Behind the roll motor of a camera gimbal, four screws sit at the bottom of a round bore. We want that bore closed against dust and grass. A pupil must be able to open it with bare fingers when the motor has to come off.

The bore is 20 mm in diameter and 10.5 mm deep, in an aluminium housing with a flat rear face 24 mm wide. The screw heads take up the last 1.6 mm of its depth. Nothing stands close behind the housing.

The closure must stay in place through rotor vibration and bumps of five times its own weight. It may not scratch the bore when it is pulled out often. One for each craft, 1,000 a year.

A bought O-ring of 18 x 1 mm can both hold and seal, so the cap needs no thread. I turn it from 6061 bar: spigot, grooves and hollow in one chucking, the closed end in a second.

The spigot is 19.9 mm across and enters the bore by 3 mm, far short of the screw heads. Its groove is 18.3 mm in diameter and 1.3 mm wide. That leaves 0.85 mm for the 1 mm cord, a squeeze of about 15%. With a little silicone grease, fingers should still pull it out, which a first sample must show. A small chamfer leads the spigot in. It doesn't help the ring, which stands about 20.3 mm across in its groove; refitted often, it would be nicked by a sharp mouth on the 20 mm bore. I have therefore asked the housing's designer for a chamfer of 0.3 mm at 45° there, free of burrs. It opens the mouth to 20.6 mm and ends short of the groove, 0.7 mm in.

Outside, the cap is 25 mm across and 7 mm high. A groove 2 mm wide and 1 mm deep gives the fingertips a hold. A 16 mm hollow leaves an end wall of 1.5 mm and brings the cap to about 7 g, so a bump pulls with only 0.3 N.

CAD program (CadQuery, mm):

```python
"""Hanger cap."""

import cadquery as cq

HANGER_BORE = 20
CAP_D, CAP_H = 25, 7
CAP_GRIP_AT, CAP_GRIP_W, CAP_GRIP_D = 2.5, 2, 23  # groove for the fingertips
CAP_SPIGOT, CAP_BORE, CAP_PLAY = 3, 16, 0.1
CAP_GROOVE_D = 18.3
CAP_GROOVE_W = 1.3
CAP_GROOVE_AT = 0.7  # beyond the 0.3 chamfer at the bore's mouth


def ring(bore, outside, z0, z1):
    return (
        cq.Workplane("XY")
        .workplane(offset=z0)
        .circle(outside / 2)
        .circle(bore / 2)
        .extrude(z1 - z0)
    )


def spun(*points):
    """A solid of revolution about z, from its (radius, z) corners."""
    return cq.Workplane("XZ").polyline(points).close().revolve(360, (0, 0, 0), (0, 1, 0))


CAP_LEAD, CAP_EDGE, CAP_END_T = 0.4, 1, 1.5

r, spigot = CAP_D / 2, (HANGER_BORE - CAP_PLAY) / 2
cap = (
    spun(
        (CAP_BORE / 2, -CAP_SPIGOT),
        (spigot - CAP_LEAD / 2, -CAP_SPIGOT),
        (spigot, CAP_LEAD - CAP_SPIGOT),
        (spigot, 0),
        (r, 0),
        (r, CAP_H - CAP_EDGE),
        (r - CAP_EDGE, CAP_H),
        (0, CAP_H),
        (0, CAP_H - CAP_END_T),
        (CAP_BORE / 2, CAP_H - CAP_END_T),
    )
    .cut(ring(CAP_GROOVE_D, CAP_D, -CAP_GROOVE_AT - CAP_GROOVE_W, -CAP_GROOVE_AT))
    .cut(ring(CAP_GRIP_D, CAP_D + 1, CAP_GRIP_AT, CAP_GRIP_AT + CAP_GRIP_W))
)

result = cap
```
